Each hip of a wearable leg frame needs a small catch, so that a back module can hook on later. The module's latch wants a hard edge that stands 1 to 2 mm proud of the hip plate; its pull is not yet settled. The hip plate is flat aluminium with one M3 thread for this part. Taking that thread as the datum, the plate's front edge is 11 mm forward, and a screw head 7.6 mm across sits 20 mm below and 8 mm to the rear, which must stay clear. The catch will be hooked and unhooked daily, indoors, next to clothing. 120 are needed a year.

A latch that hooks on every day would wear through the thin skin of anodised aluminium, so the catch is 304 stainless steel. It needs no coating against sweat.

Sheet of 1.5 mm gives the proud edge directly, with no bend or machining, and a laser cuts the whole part. The outline is 24 x 9 mm with fully round ends, so no corner snags clothing once the edges are tumbled.

The 3.4 mm hole sits 6 mm above the middle. Most of the length then hangs below the screw, its end 18 mm from the hole, and the round end still passes the neighbouring screw head by about 2 mm.

One screw holds it, so only friction under the head stops it from turning. That must be looked at again when the module's pull is known.

The model, in CadQuery:

```python
"""Latch tab.

The origin is the middle of the face on the hip plate, Y up and Z away from the plate; the M3 thread lies at Y = 6.
TAB_AT (the tab's middle) and TAB_SCREW_Y (the thread's height) are measured from the hip's pivot, X to the rear.
"""

import cadquery as cq

CLEAR = {3: 3.4, 4: 4.5, 5: 5.5}
TAB_AT, TAB_SIZE, TAB_T, TAB_SCREW_Y = (-8, 27), (24, 9), 1.5, 33

tab = (
    cq.Workplane("XY")
    .slot2D(TAB_SIZE[0], TAB_SIZE[1], 90)
    .extrude(TAB_T)
    .faces(">Z")
    .workplane(origin=(0, TAB_SCREW_Y - TAB_AT[1], 0))
    .hole(CLEAR[3])
)

result = tab
```
